The operator of a bench spectrophotometer sets the wavelength with this knob, through about 4.1 turns at up to 80 N mm, in rooms that reach 35 °C. It fits an upright 12 mm spindle with a flat 5 mm from its axis; the foot of the flat is a shoulder 0.5 mm above the deck, the spindle ends 13.5 mm above that shoulder, and a stud with a 9 mm clip stands 2 mm higher still. The knob must hide the 14 mm hole in the deck, stay within 34 mm of the axis, where the sloping console begins, and come off with a hand tool whenever a lamp is changed; 2,000 are needed a year.

The knob is turned by fingers and comes off at every lamp change. Injection moulding in ABS forms ribs, hub and D-shaped bore together, which suits 2,000 a year.

Across its ribs it measures 42 mm, so 80 N mm takes 80 / 21 = 3.8 N at the rim. The 44 ribs stand about 0.6 mm proud for grip.

The bore's flat carries the torque, and the set screw only has to keep the knob on. The bore is 16.5 mm deep, 1 mm more than the stud needs, and its mouth rests on the spindle's shoulder.

A thread cut in ABS would wear with repeated removal, so the side hole takes a brass insert. The 18.5 mm hub leaves 4.2 mm beside the flat, enough for an insert 4 mm long. The hole is 5 mm wide through the skirt, so the insert passes, and 4 mm in the hub. The skirt is 2.2 mm thick between ribs and the top 2.5 mm.

CAD program (build123d, mm):

```python
"""Wavelength knob."""

import math
from functools import cache
from build123d import *

RIGHT = (1, 0, 0)


def sin(angle):
    return math.sin(math.radians(angle))


def cos(angle):
    return math.cos(math.radians(angle))


def tan(angle):
    return math.tan(math.radians(angle))


def lifted(point, z):
    return Vector(point).add((0, 0, z))


def facing(point, way):
    return Location(Plane(point, z_dir=way))


KNOB_D = 42
KNOB_H = 19
KNOB_RIBS = 44
KNOB_WALL = 2.5
SPINDLE_D = 12
SPINDLE_FLAT = 5
KNOB_HUB = 18.5
SET_SCREW_Z = 5


def boss(centre, z, tip, d, draft=1.5):
    """A drafted boss from z to its tip, which is d across."""
    root = d + 2 * abs(tip - z) * tan(draft)
    return Solid.make_cone(root / 2, d / 2, abs(tip - z), Plane(lifted(centre, z), z_dir=(0, 0, tip - z)))


def bore(place, d, depth):
    """A hole below a place, with its drill's point."""
    with BuildPart() as hole:
        with BuildSketch(Plane.XZ):
            Polygon((0, 0), (0, -depth - 0.3 * d), (d / 2, -depth), (d / 2, 0), align=None)
        revolve(axis=Axis.Z)
    return place * hole.part


@cache
def knob_moulding():
    radius, top = KNOB_D / 2 - 0.6, KNOB_H - KNOB_WALL
    with BuildPart() as knob:
        add(boss((0, 0), 0, KNOB_H, 2 * radius - 0.7, 1))
        chamfer(knob.edges().group_by(Axis.Z)[-1], 1.5)
        rib = boss((0.5 - radius, 0), 0, top, 1.7, 0.9)
        with PolarLocations(0, KNOB_RIBS, 180 / KNOB_RIBS):
            add(rib)
        add(boss((0, 0), 0, top, 2 * radius - 5, 1), mode=Mode.SUBTRACT)
        add(boss((0, 0), top, 0, KNOB_HUB, 0.5))
        ceiling = knob.faces().filter_by_position(Axis.Z, top - 0.1, top + 0.1).sort_by(SortBy.AREA)[-1]
        fillet(ceiling.edges(), KNOB_WALL / 2)
        seat = boss((0, 0), 0, top, SPINDLE_D + 0.04, 0.5)
        add(seat.split(Plane((SPINDLE_FLAT + 0.02, 0, top), z_dir=(cos(0.5), 0, sin(0.5))), Keep.BOTTOM), mode=Mode.SUBTRACT)
    return knob.part


with BuildPart() as knob:
    add(knob_moulding())
    add(bore(facing((KNOB_D / 2, 0, SET_SCREW_Z), RIGHT), 5, 5), mode=Mode.SUBTRACT)  # for the set screw and its insert
    add(bore(facing((KNOB_D / 2, 0, SET_SCREW_Z), RIGHT), 4, KNOB_D / 2), mode=Mode.SUBTRACT)

result = knob.part
```
